A robot's front bumper hides a tape switch that must close on a light touch. This part backs the switch and then gives way while the robot stops from 0.2 m/s.

Datum: front face of the cover's wall on the centre line; x forward, heights from the ground.
- The wall is 540 mm wide, with 60 mm corners. In the middle it has a notch, 94 mm wide at the switch's height.
- A caster swings out through the notch to x = 8, within 36 mm of the centre line.
- The switch is 12 mm high, from 44 to 56 mm, and 580 mm long. Its back lies at x = 28 and follows the corners at a radius of 63 mm.
- It closes at 0.1 N per mm of length.
- Its lead leaves from its back, 84 mm to the right of the centre line.
- After it closes, 20 mm of travel is wanted.
- 1,000 a year.

The backing must be firmer than the switch, or it gives way first. Soft foam that yields at 10 kPa, 12 mm high, resists with 0.12 N/mm against the switch's 0.10. Over the full 580 mm that is 70 N.

It fills the 28 mm between wall and switch. Foam can be squeezed by about three quarters, which gives 21 mm. Up to 3 mm of that go before the switch closes, so 18 mm are left for the stop, 2 mm short of the 20. Rubber would need hollow ribs to give as much.

Round the bends the foam misses by more. Measured straight back, the gap narrows to 16 mm at the foam's ends. Three quarters of that are 12 mm, and 9 mm are left after closing. That is 11 mm short of the 20, and no other foam cures it: the whole gap there is less than 20 mm, and the brief fixes the wall, the switch and the speed.

So the lead engineer has to choose before the foam is made. Either the robot's speed near obstacles is halved to 0.1 m/s: braking then takes a quarter of the way, about 5 mm, and the 9 mm are enough. Or bumper and switch move 15 mm forward: the gap at the ends grows to 31 mm, three quarters of that are 23 mm, and 20 mm are left after closing. That makes the robot 15 mm longer, and the foam has to be redrawn. The lower speed is the simpler way, as it changes no part. Until one of them is chosen, the foam falls short of the 20 mm.

The outline is flat and the height constant, so one strip is cut from sheet on a steel-rule die, corners included. It ends 10 mm behind the wall's front face, round the bends.

Two pockets are cut with it. One, 12 mm wide and 15 mm deep, takes the switch's lead. The other clears the caster by 4 mm and leaves 16 mm of foam over the middle 80 mm. No wall stands behind it there, so a thin post that hits the centre is the case to test.

The part in OpenSCAD (millimetres):

```openscad
// Bumper foam. Of 10 kPa, 28 deep: it closes the switch within 3 mm and 70 N, then gives 18 mm more at the front, and less round the bends.
//
// The origin lies on the ground on the centre line, 340 mm behind the front face of the cover's wall. The front points to -x, the right side is +y.

$fn = 256;

HALF_LENGTH = 340;
HALF_WIDTH = 270;
CORNER = 60;
DRAFT = 1;
SKIRT = 36;
LIP = 35;
LIP_SIDE = 2;
LIP_CORNER = 68;
SKIN = 3;
SWITCH_Z = 50;
SWITCH_H = 12;
SWITCH_T = 4;
FOAM_END = -330;
CASTER_X = -292;  // the swivel of the caster behind the notch
CASTER_D = 75;
CASTER_TRAIL = 18;
FAR = 900;

// How far a moulded wall that starts at the height foot has leant in at z.
function lean(z, foot) = (z - foot) * tan(DRAFT);

SWITCH_LEAD_Y = 84;
SWITCH_BOTTOM = SWITCH_Z - SWITCH_H / 2;
SWITCH_TOP = SWITCH_Z + SWITCH_H / 2;
SWITCH_BACK_X = SKIN + SWITCH_T + lean(SWITCH_TOP, SKIRT) - HALF_LENGTH - LIP;

module panel(u0, u1, v0, v1, r = 0) {
    translate([u0 + r, v0 + r])
        offset(r = r)
            square([u1 - u0 - 2 * r, v1 - v0 - 2 * r]);
}

// The robot's outline from above, shrunk by d.
module plan(d = 0, front = HALF_LENGTH, nose = CORNER) {
    panel(d - front, HALF_LENGTH - d, d - HALF_WIDTH, HALF_WIDTH - d, nose - d);
}

module lip_plan(z, inset = 0) {
    plan(inset - LIP_SIDE + lean(z, SKIRT), HALF_LENGTH + LIP - LIP_SIDE, LIP_CORNER);
}

translate([0, 0, SWITCH_BOTTOM])
    linear_extrude(SWITCH_H)
        difference() {
            lip_plan(SWITCH_TOP, SKIN + SWITCH_T);
            plan(lean(SWITCH_Z, SKIRT));
            panel(FOAM_END, FAR, -FAR, FAR);
            panel(CASTER_X - CASTER_TRAIL - CASTER_D / 2 - 4, 0, -40, 40, 8);  // for the caster's swing
            panel(-FAR, SWITCH_BACK_X + 15, SWITCH_LEAD_Y - 6, SWITCH_LEAD_Y + 6, 3);  // for the switch's lead
        }
```
